Job: stop a battery pack from rattling in its bay in a floor robot.

- The pack is 135 × 38 × 38 mm and weighs 410 g. Its long edges are rounded to 9 mm, so the flat on top is 20 mm wide.
- It rests on a cover below. Between its top and the flat roof of the bay there is a gap of 2 mm, which tolerances change by a few tenths.
- The roof is 136 × 39 mm.
- One piece goes over each half of the pack, put in from below before the pack and glued to the roof.
- The robot knocks into furniture daily and is sometimes turned over, when the two pieces carry the pack.
- Dry, warm during charging.
- 100,000 a year, two in each robot.

A 2 mm gap that varies needs something that is always squeezed and never hard. Foam 3 mm thick is compressed by 1 mm, a third of its height. If the gap grows by 0.3 mm, 0.7 mm of squeeze remains.

The piece is 20 mm wide, exactly the flat on the pack's top; anything wider would hang over the rounded edges and carry little. At 44 mm long it has 880 mm². With the robot turned over, the pack's 4 N spreads over two pieces, 4/1,760 = 2.3 kPa, a light load for foam.

It is cut from self-adhesive sheet on a steel-rule die, which gives the outline in one stroke and leaves the sheet's thickness as it is. Corners of 2 mm radius keep the die rule simple and don't peel as readily as sharp ones.

The model, in FreeCAD:

```python
"""Battery pad."""

import FreeCAD as App
import Part
from FreeCAD import Vector


def pad(place, wide, high, thick, radius):
    box = Part.makeBox(wide, high, thick, Vector(place[0] - wide / 2, place[1] - high / 2, 0))
    corners = [e for e in box.Edges if e.BoundBox.ZLength > thick / 2]
    return box.makeFillet(radius, corners)


foam = pad((0, 0), 44, 20, 3, 2)

result = foam
Part.show(result)
```
